A robot arm's pedestal stands on a 5 mm aluminium deck that would flex under it. One of these stiffeners goes under the deck ahead of the pedestal and one behind. Datum: the pedestal's axis, at the deck's underside.

- Pedestal bolts: two M8 pass through each stiffener, 37.5 mm either side of the middle and 65 mm from the axis.
- Deck bolts: M5, 145 mm either side and 67.5 mm from the axis.
- Load: 250 N m overturning in any direction, shared by the two.
- Room: 330 mm between the hull's lips, and up to 110 mm from the axis. Behind the pedestal, a cable grommet in the middle of the deck begins at 99 mm.
- A motor 85 mm across must pass up through the middle.
- Inside the hull, dry.

Ten are needed a year.

With the arm pointing sideways, each stiffener takes 125 N m as a beam between its end bolts. That is 431 N at each end, and 46 N m at the M8 holes. With the arm pointing straight ahead, one stiffener is pushed down and the other pulled up, each by 250 N m over 130 mm, or 1923 N. That is 962 N at each end, and 103 N m at the M8 holes. About 24 degrees off straight ahead the two loads add up to the worst, 113 N m at one hole. A flat 35 × 3 mm strip would see far more than its yield there. An angle of 35 × 35 × 3 mm sees about 126 MPa, because its upright leg does the work. 6063-T6 yields at 170 MPa or more, which leaves a factor of 1.35.

It is a stock 6063-T6 section, sawn to 320 mm, which leaves 5 mm at each lip. The four holes are drilled in a jig.

The flat leg lies against the deck, from 50 to 85 mm off the axis. Its inner edge clears the passing motor by 7.5 mm, and both rows of bolts fall near its middle. The upright leg hangs at the far edge, away from the motor and the nuts.

The model, in build123d:

```python
"""Cross member, drawn upside down: its back, on z = 0, meets the deck's underside.
Its corner lies on the x axis, 85 mm from the pedestal's axis, which is toward +y."""

import math
from types import SimpleNamespace as Sizes
from build123d import *

MEMBER, MEMBER_T, MEMBER_L, MEMBER_Y = 35, 3, 320, 50  # angles under the pedestal
MEMBER_BOLT_X = 145
PEDESTAL = Sizes(flange=168, flange_t=8, pcd=150, bolts=6, spigot=122, body=124, high=93, room=115, pilot=14, pockets=(103, 24), pocket=(10, 20))
CLEAR = {2: 2.4, 3: 3.4, 4: 4.5, 5: 5.5, 6: 6.6, 8: 9, 12: 12.5}
DOWN = (Align.CENTER, Align.CENTER, Align.MAX)


def polar(r, angle):
    return r * math.cos(math.radians(angle)), r * math.sin(math.radians(angle))


def circle_of(pcd, count, start=0):
    return [polar(pcd / 2, start + 360 * k / count) for k in range(count)]


def under(z, points=((0, 0),)):
    """Places on a face at height z that looks down."""
    return [Pos(x, y, z) * Rot(180, 0, 0) for x, y in points]


def bores(places, d, depth):
    """Plain holes or flat-bottomed counterbores."""
    with Locations(*places):
        Cylinder(d / 2, depth, align=DOWN, mode=Mode.SUBTRACT)


def pedestal_bolts():
    return circle_of(PEDESTAL.pcd, PEDESTAL.bolts)


def member_bolts():
    return [(x, y) for x in (-MEMBER_BOLT_X, MEMBER_BOLT_X) for y in (-MEMBER_Y - MEMBER / 2, MEMBER_Y + MEMBER / 2)]


with BuildPart() as member:
    with BuildSketch(Plane.YZ):
        Rectangle(MEMBER, MEMBER, align=Align.MIN)
        with Locations((MEMBER_T, MEMBER_T)):
            Rectangle(MEMBER, MEMBER, align=Align.MIN, mode=Mode.SUBTRACT)
    extrude(amount=MEMBER_L / 2, both=True)
    bores(under(0, [(x, MEMBER_Y + MEMBER - y) for x, y in pedestal_bolts() if y > 1]), CLEAR[8], MEMBER_T)
    bores(under(0, [(x, MEMBER_Y + MEMBER - y) for x, y in member_bolts() if y > 1]), CLEAR[5], MEMBER_T)

result = member.part
```
